- Carries a light school cart and also serves as the code disc for its distance sensor.
- Datum: the tyre's plane, on the axle; outboard is positive.
- Pin: 5.2 mm diameter from +1.15 to -1.65 mm, a cone to 7.2 mm at -4.85, and a shoulder at -6.15. It is split upright, which leaves a gap 1.9 mm wide in its underside. Two barbs, 6.1 mm across, reach from +1.15 to +2.1 and must keep the wheel on.
- Tyre: O-ring 27 x 3.5 mm, 35 mm outside when fitted.
- Sensor: an infrared beam parallel to the axle, 11.65 mm from it, read by two channels 0.76 mm apart round the circle. They should sit a quarter of a period apart, and a count may be 2 mm of travel at most.
- Sensor housings stand 3.05 mm either side of the plane; the wheel may wobble 0.6 mm.
- Load 25 N, about 100 N in a fall; outward pull 50 N; speed 1,640 rpm.
- Dusty tables, a drop of oil at assembly.
- 8,000 a year.

Acetal slides well on a plastic pin, and 8,000 a year suits an injection mould. It is pigmented so that the spokes stop infrared light.

A quarter period of 0.76 mm means a pitch of 3.05 mm, which gives 24 slots at 11.65 mm radius. Slots and spokes are equally wide. Two channels then count 110 / 96 = 1.15 mm.

The bore is stepped. A 5.4 mm land, 2.5 mm long, straddles the tyre's plane and takes the load on either side of the pin's gap, at 25 / (3.3 x 2.5) = 3 MPa, or 12 MPa in a fall. A 7.4 mm land at the inner end steadies the wheel.

The barbs spring out in a 7 mm counterbore. The bore's lip there stays square, because a rounded one would let them cam inward under a pull.

The rim is 4.2 mm wide, which leaves 0.95 mm to each housing. Two slides form the tyre's round groove, 28.2 mm at its floor, so the O-ring is stretched 4%.

The part in CadQuery (millimetres):

```python
"""Wheel."""

import math
import cadquery as cq

TYRE_D = 35
TYRE_CORD = 3.5
RIM_D, RIM_W, RIM_INNER_D, RIM_SLOPE, WEB_T = 30, 4.2, 25.8, 0.5, 2
SLOTS, SLOT_INNER_D, SLOT_OUTER_D = 24, 15.4, 25.2
BOSS_D, BOSS_R, COUNTERBORE_D, COUNTERBORE_DEPTH = 10, 0.7, 7, 1.1
BORE_D, INNER_BORE_D, BORE_L, HUB_D, HUB_CHAMFER = 5.4, 7.4, 7, 10, 0.4  # stepped plain bearing, run in with a drop of silicone oil
OUTER_LAND, INNER_LAND = 2.5, 1.3  # the wheel's load lies on the outer land, which straddles the tyre's plane
SEAT_W = 3.3  # the tyre's round groove, a little narrower than its cord
BORE_OUTER = RIM_W / 2 - COUNTERBORE_DEPTH
HUB_END = BORE_OUTER - BORE_L
END_FLOAT = 0.3
FACE_R = 0.3
PLAY = 0.1

rim, web, inner = RIM_W / 2, WEB_T / 2, RIM_INNER_D / 2
points = [
    (BORE_D / 2, BORE_OUTER), (BORE_D / 2, BORE_OUTER - OUTER_LAND), (INNER_BORE_D / 2, HUB_END + INNER_LAND + END_FLOAT),
    (INNER_BORE_D / 2, HUB_END + HUB_CHAMFER), (INNER_BORE_D / 2 + HUB_CHAMFER, HUB_END), (HUB_D / 2, HUB_END),
    (HUB_D / 2 + PLAY, -web), (inner, -web), (inner + RIM_SLOPE, -rim), (RIM_D / 2, -rim), (RIM_D / 2, rim),
    (inner + RIM_SLOPE, rim), (inner, web), (BOSS_D / 2 + PLAY, web), (BOSS_D / 2, rim), (COUNTERBORE_D / 2, rim),
    (COUNTERBORE_D / 2, BORE_OUTER),
]
boss_and_rim_edges = cq.selectors.BoxSelector(
    (BOSS_D / 2 - PLAY, rim - PLAY, -1), (inner + RIM_SLOPE + PLAY, rim + PLAY, 1))
face_corners = cq.selectors.BoxSelector(
    (BORE_D / 2 + PLAY, -web - PLAY, -1), (SLOT_INNER_D / 2, web + PLAY, 1))
section = (
    cq.Sketch()
    .polygon(points + points[:1])
    .vertices(boss_and_rim_edges).fillet(BOSS_R)
    .reset()
    .vertices(face_corners).fillet(FACE_R)  # the bore's lip stays square for the barbs
    .reset()
    .push([((TYRE_D - TYRE_CORD) / 2, 0)]).circle(SEAT_W / 2, mode="s")  # seat for an O-ring 27 x 3.5
    .reset()
)
wheel = cq.Workplane("XZ").placeSketch(section).revolve(360, (0, 0, 0), (0, 1, 0))

# slots and spokes are equally wide
r1, r2 = SLOT_INNER_D / 2, SLOT_OUTER_D / 2
c, s = math.cos(math.radians(90 / SLOTS)), math.sin(math.radians(90 / SLOTS))
slot = (
    cq.Workplane("XY")
    .moveTo(r1 * c, -r1 * s)
    .threePointArc((r1, 0), (r1 * c, r1 * s))
    .lineTo(r2 * c, r2 * s)
    .threePointArc((r2, 0), (r2 * c, -r2 * s))
    .close()
    .extrude(rim, both=True)
)
slots = cq.Workplane("XY").polarArray(0, 0, 360, SLOTS).eachpoint(lambda loc: slot.val().moved(loc))

result = wheel.cut(slots)
```
